Design the moving plate of a vertical lift that carries a suction head beside its drive screw. The datum is the centre of four guide blocks at x ±30, z ±34 mm, each 34 mm wide and 62 high, with M4 threads on a 26 mm square. On the outer face sit a nut block (M6 at x ±28, z ±8; its two 6 mm dowels at x ±17, z -8) and the head's cylinder, 93 mm wide (M6 at x 119 and 155, z -211 and -271). M4 screws hold valves (x 130, z -87 and -163), an ejector (x 70, z -90 and -186) and a cable bracket (x 89.5, z -46 and -64). Below the blocks, the lift's foot fills the space between x ±48. The head can press with 245 N on a line 88 mm in front of the outer face. Twenty a year.

The shape follows from what must be avoided. Over the guide blocks the plate is 94 by 130 mm. From there an arm reaches to the right and hangs down to z = -290, its inner edge at x = 53, which clears the foot by 5 mm.

The neck between the two is the weak section, about 30 mm high. With 12 mm plate the pressing head twists it with 245 N x 94 mm = 23 N m, or 23,000 / (0.25 x 30 x 12²) = 21 MPa of shear. Bending adds 245 x 87 / (12 x 30² / 6) = 12 MPa. Both are low for 6061-T6. Its inner corners have 7 mm radii.

Ground plate needs no facing, so the outline and all holes are milled flat. Sixteen 4.5 mm holes take the block screws. Everything else threads right into the plate. Two reamed holes at x = -10 hold pins that lie against the left blocks and square the plate. The nut block's dowels enter one round hole and one slot, so two separately made parts always fit.

CAD program (CadQuery, mm):

```python
"""Lift slide."""

import cadquery as cq


def both(size, about=0):
    return about - size, about + size


def grid(xs, zs):
    return [(x, z) for x in xs for z in zs]


CLEARANCE = {4: 4.5}
DOWEL_FLOAT, DOWEL_PLAY = 2, 0.04  # a dowel's slot is so much longer and wider than the pin; its width holds +-0.02
BLOCK_L = 62
BLOCK_HOLES = both(13)
BLOCKS = both(34)
BLOCK_SCREWS_AT = [b + h for b in BLOCKS for h in BLOCK_HOLES]
BLOCK_REACH = BLOCKS[1] + BLOCK_L / 2
BLOCK_HALF = 17
LEAD_IN = 0.5
VALVE_BLOCK_H = 60
EAR = 8
Z_RAILS_X = both(30)
CHAIN_FOOT_SCREWS = grid([89.5], both(9, -55))
SLIDE_T = 12
SLIDE_OUTLINE = [(-47, -BLOCK_REACH), (53, -BLOCK_REACH), (53, -205), (88, -290), (186, -290), (186, -190),
                 (168, -76), (98, -36), (47, -36), (47, BLOCK_REACH), (-47, BLOCK_REACH)]
CORNER_R = 7
HEAD_VALVES_AT, EJECTOR_AT, EJECTOR_H = (130, -125), (70, -138), 80
SLIDE_SCREWS = grid([x + h for x in Z_RAILS_X for h in BLOCK_HOLES], BLOCK_SCREWS_AT)
SLIDE_DATUMS = grid([Z_RAILS_X[0] + BLOCK_HALF + 3], BLOCKS)  # pins that lie against the left blocks
NUT_BLOCK_SCREWS, NUT_BLOCK_DOWELS = grid(both(28), both(8)), grid(both(17), [-8])
CYLINDER_SCREWS = grid(both(18, 137), (-271, -211))
HEAD_VALVE_SCREWS = [(x, z + h) for (x, z), height in ((HEAD_VALVES_AT, VALVE_BLOCK_H), (EJECTOR_AT, EJECTOR_H))
                     for h in both(height / 2 + EAR)]

DOWEL_D = 6
floating, fixed = NUT_BLOCK_DOWELS
reamed = [*SLIDE_DATUMS, fixed]
slot_l, slot_w = DOWEL_D + DOWEL_FLOAT, DOWEL_D + DOWEL_PLAY

# The plate, with its two inner corners rounded
slide = (
    cq.Workplane("XZ")
    .polyline(SLIDE_OUTLINE).close()
    .extrude(-SLIDE_T)
    .edges(cq.selectors.NearestToPointSelector((53, SLIDE_T / 2, -BLOCK_REACH))).fillet(CORNER_R)
    .edges(cq.selectors.NearestToPointSelector((47, SLIDE_T / 2, -36))).fillet(CORNER_R)
)

# Clearance holes and threads
slide = (
    slide
    .pushPoints(SLIDE_SCREWS).hole(CLEARANCE[4])
    .pushPoints(NUT_BLOCK_SCREWS + CYLINDER_SCREWS).hole(6)
    .pushPoints(HEAD_VALVE_SCREWS + CHAIN_FOOT_SCREWS).hole(4)
)

# Dowel holes H7 and the floating dowel's slot, with lead-in chamfers on the front
result = (
    slide
    .pushPoints(reamed).hole(DOWEL_D)
    .copyWorkplane(cq.Workplane("XZ", origin=(0, SLIDE_T, 0)))
    .pushPoints([floating]).slot2D(slot_l, slot_w).cutBlind(SLIDE_T)
    .pushPoints(reamed).circle(DOWEL_D / 2 + LEAD_IN).cutBlind(LEAD_IN, taper=45)
    .pushPoints([floating]).slot2D(slot_l + 2 * LEAD_IN, slot_w + 2 * LEAD_IN).cutBlind(LEAD_IN, taper=45)
)
```
